Inside a digital micrometer, a brass hub must turn with the spindle while the spindle slides through it, and this small pin makes the link. Distances are from the spindle's axis. The spindle is 6.47 mm across with a 90° V-groove whose root lies at 2.54 mm; the hub is bored 6.5 mm, is 12 mm outside, and has a radial hole reamed to 2 mm. A spring strip, 0.2 mm thick with a 1.2 mm hole, lies at 6.74 mm and presses inward with about 1.8 N. The pin must not fall through when the spindle is taken out, and the returning spindle, 6.4 mm across at its front, has to lift it unaided. Backlash shows directly in the reading, and 30,000 are needed a year.

A 90° cone fits the V on both flanks, so the spring takes out the play. The cone ends in a 0.6 mm flat that stays 0.3 mm above the groove's root and never bottoms.

The shank is 1.99 mm, a hundredth under the reamed hole, and 3.4 mm long including the cone. Above it a collar, 3 mm across and 0.5 mm thick, rides 0.24 mm clear of the hub. With the spindle out, the collar drops onto the hub and stops the pin with its tip at 2.6 mm. The returning spindle then meets the sloping cone, not the straight shank, and pushes the pin up.

A 1.1 mm stub, 0.5 mm high, sits in the strip's hole and keeps the spring in place.

The point slides along the groove at every measurement, so the pin is turned from 420 stainless steel, hardened to 50 HRC, and ground on point and shank.

CAD program (CadQuery, mm):

```python
"""Rotor key. z = 0 is the flat of its point, 2.84 mm from the spindle's axis when seated in the groove; z runs outward."""

import cadquery as cq

KEY_D, KEY_POINT, KEY_L, KEY_COLLAR, KEY_STUB = 2, 0.6, 3.4, (3, 0.5), (1.1, 0.5)  # its collar keeps it in the hub while the spindle is out

key = (
    cq.Workplane("XY")
    .circle((KEY_D - 0.01) / 2)
    .extrude(KEY_L)
    .faces("<Z")
    .edges()
    .chamfer((KEY_D - 0.01 - KEY_POINT) / 2)
    .faces(">Z")
    .workplane()
    .circle(KEY_COLLAR[0] / 2)
    .extrude(KEY_COLLAR[1])
    .faces(">Z")
    .workplane()
    .circle(KEY_STUB[0] / 2)
    .extrude(KEY_STUB[1])
)

result = key
```
